We need a cover for the electronics of a 50 mm hollow actuator. Its outer face lies flat on the customer's frame and passes heat into it. Measure stations from that face, in mm, and angles from one radius.

The housing's rim meets the cover at 5.5. Three housing posts, 4.9 across, come through to station 0 on a 44 circle at 110, 230 and 350°. M2 countersunk screws enter the housing on the same circle at 85, 205 and 325°. Six transistors have their faces at 6.0, under a soft pad that works at 1.6 thick and covers radii 10.8 to 15.2 from -36 to 96°. A socket 13.6 wide fills stations 1.6 to 6.8 at 270°, out to radius 24. Its two ears, 16.7 across and out to radius 23.2, start at 5.0, and so do three board screw heads, 3.8 across, on a 41.2 circle at 68, 188 and 308°. Five bare metal contacts of the motor, 1.8 across, start at 4.9 on a 33.2 circle at 30, 75, 105, 120 and 345°, and must not touch the cover. The driver board starts at 7.0 and has a 15.4 bore. A hollow shaft with a 12 bore turns from 7.0 onwards, and cables run through it.

The posts take the mounting loads. Dry rooms; 1,000 a year.

Heat and room decide this cover. Aluminium 6061-T6 conducts well, and at 1,000 a year turning from bar and milling need no casting tool.

Where the transistors sit, a raised land stands at 4.4 mm, so the pad keeps its 1.6 mm and the heat goes through solid metal to the frame. Elsewhere the floor is 1.2 mm, which clears the socket by 0.4 mm. A 14.2 mm notch in the rim lets the plug in. It also makes the cover fit only one way round, with the land under all six transistors.

A collar of 14.4 mm rises to 6.5 mm, just short of the board's bore. It shuts the electronics off from the cables, but for a gap of 0.5 mm to the turning shaft.

Three lugs keep the full 5.5 mm depth at the screws. Countersinks of 5.3 mm sink the heads 0.4 mm below the face, so the frame touches metal and not screws. Post holes are 5.1 mm.

The model, in FreeCAD:

```python
"""Rear cover."""

import math
import FreeCAD as App
import Part
from FreeCAD import Vector

DIAMETER = 50
BORE = 12
EDGE = 0.5  # chamfer round the outer face and at the bore's mouth there
SEAM = 0.15  # chamfer where the rim meets the housing, at the bore's inner mouth and at the post holes
LEAD_IN = 0.3  # chamfer round the collar's end
COVER_END = 5.5
COVER_FLOOR = 1.2
COLLAR_END = 6.5
COLLAR_D = 14.4
ROOM_D = 47  # the board's room in cover and housing
LUG_D = 37.2  # inside the three lugs that hold the screws
LUG_ROOT, LUG_NOSE = 2.5, 1.2  # radii at a lug's ends
COVER_LUG = (78, 119)  # from and to
LAND_AT, LAND_ROOT = 4.4, 1.7  # a raised land carries the thermal pad; its face, and the radius at its ends
THIRDS = (0, 120, 240)
BOLT_CIRCLE = 44
SCREW_ANGLE = 85
POST_ANGLE = SCREW_ANGLE + 25
POST_HOLE = 5.1
M2_CLEAR = 2.4
SINK_D = 5.3
BRIDGES = (-15, 30, 75)  # angles of the three half bridges
PAD_OUT = 15.2
PAD_OVER = 21
PAD_ANGLES = BRIDGES[0] - PAD_OVER, BRIDGES[1], BRIDGES[2] + PAD_OVER
SOCKET_W = 13.6
NOTCH_W = SOCKET_W + 0.6


def polar(radius, angle, side=0):
    """The point at that radius and angle, moved by side square to the radius."""
    c, s = math.cos(math.radians(angle)), math.sin(math.radians(angle))
    return Vector(radius * c - side * s, radius * s + side * c, 0)


SCREW_SPOTS = [polar(BOLT_CIRCLE / 2, SCREW_ANGLE + a) for a in THIRDS]
POST_SPOTS = [polar(BOLT_CIRCLE / 2, POST_ANGLE + a) for a in THIRDS]


def half_section(corners):
    """The section of a turned piece through corners (diameter, station, chamfer)."""
    spots = [Vector(c[0] / 2, 0, c[1]) for c in corners]
    points = []
    for i, corner in enumerate(corners):
        spot = spots[i]
        if len(corner) == 3:
            for other in (spots[i - 1], spots[(i + 1) % len(spots)]):
                points.append(spot + (other - spot).normalize() * corner[2])
        else:
            points.append(spot)
    return Part.Face(Part.makePolygon(points + points[:1]))


def rounding(d, angle, radius, side):
    """Three points of the fillet between circle d and the radial line at angle: on the circle, midway, on the line.

    A positive radius puts the fillet's centre outside the circle, a negative one inside.
    Side is 1 or -1, for a centre that lies counterclockwise or clockwise of the line.
    """
    reach = d / 2 + radius
    along = math.sqrt(reach**2 - radius**2)
    centre = polar(along, angle, side * abs(radius))
    on_circle = centre * (d / 2 / reach)
    on_line = polar(along, angle)
    middle = centre + (on_circle + on_line - centre * 2).normalize() * abs(radius)
    return on_circle, middle, on_line


def arc(a, b, c):
    return Part.Arc(a, b, c).toShape()


def line(a, b):
    return Part.LineSegment(a, b).toShape()


def room(lug):
    """The outline of the board's room: a circle less three lugs."""
    edges = []
    for a in THIRDS:
        start, end = lug[0] + a, lug[1] + a
        root_1 = rounding(ROOM_D, start, -LUG_ROOT, -1)
        nose_1 = rounding(LUG_D, start, LUG_NOSE, 1)
        nose_2 = rounding(LUG_D, end, LUG_NOSE, -1)
        root_2 = rounding(ROOM_D, end, -LUG_ROOT, 1)
        following = rounding(ROOM_D, start + 120, -LUG_ROOT, -1)
        edges += [
            arc(*root_1),
            line(root_1[2], nose_1[2]),
            arc(*reversed(nose_1)),
            arc(nose_1[0], polar(LUG_D / 2, (start + end) / 2), nose_2[0]),
            arc(*nose_2),
            line(nose_2[2], root_2[2]),
            arc(*reversed(root_2)),
            arc(root_2[0], polar(ROOM_D / 2, (end + start + 120) / 2), following[0]),
        ]
    return Part.Face(Part.Wire(edges))


def sink(d, spot):
    """A 90 degree countersink that runs from z = 0 towards +z."""
    return Part.makeCone(d / 2, 0, d / 2, spot)


def land_outline():
    """The collar, with the land for the thermal pad."""
    rim = [polar(PAD_OUT, a) for a in PAD_ANGLES]
    first = rounding(COLLAR_D, PAD_ANGLES[0], LAND_ROOT, -1)
    last = rounding(COLLAR_D, PAD_ANGLES[2], LAND_ROOT, 1)
    return Part.Face(Part.Wire([
        arc(*rim),
        line(rim[2], last[2]),
        arc(*reversed(last)),
        arc(last[0], polar(COLLAR_D / 2, PAD_ANGLES[1] + 180), first[0]),
        arc(*first),
        line(first[2], rim[0]),
    ]))


def prism(face, station):
    """The face raised to station and extruded past the cover's end."""
    return face.translated(Vector(0, 0, station)).extrude(Vector(0, 0, COVER_END))


cover = half_section([(BORE, 0, EDGE), (DIAMETER, 0, EDGE), (DIAMETER, COVER_END, SEAM), (COLLAR_D, COVER_END), (COLLAR_D, COLLAR_END, LEAD_IN), (BORE, COLLAR_END, SEAM)]).revolve(Vector(0, 0, 0), Vector(0, 0, 1), 360)

# the board's room, down to the land
collar = Part.makeCylinder(COLLAR_D / 2, COVER_END, Vector(0, 0, LAND_AT))
cover = cover.cut(prism(room(COVER_LUG), LAND_AT).cut(collar))

# and round the land to the floor, with the notch for the socket
notch = Part.makeBox(NOTCH_W, DIAMETER, COVER_END, Vector(-NOTCH_W / 2, -DIAMETER, COVER_FLOOR))
pocket = prism(room(COVER_LUG), COVER_FLOOR).fuse(notch).removeSplitter()
cover = cover.cut(pocket.cut(prism(land_outline(), COVER_FLOOR))).removeSplitter()

for spot in POST_SPOTS:
    cover = cover.cut(Part.makeCylinder(POST_HOLE / 2, COVER_END, spot))
for spot in SCREW_SPOTS:
    cover = cover.cut(Part.makeCylinder(M2_CLEAR / 2, COVER_END, spot))
for spot in SCREW_SPOTS:
    cover = cover.cut(sink(SINK_D, spot))
for spot in POST_SPOTS:
    cover = cover.cut(sink(POST_HOLE + 2 * SEAM, spot))

result = cover.removeSplitter()
Part.show(result)
```
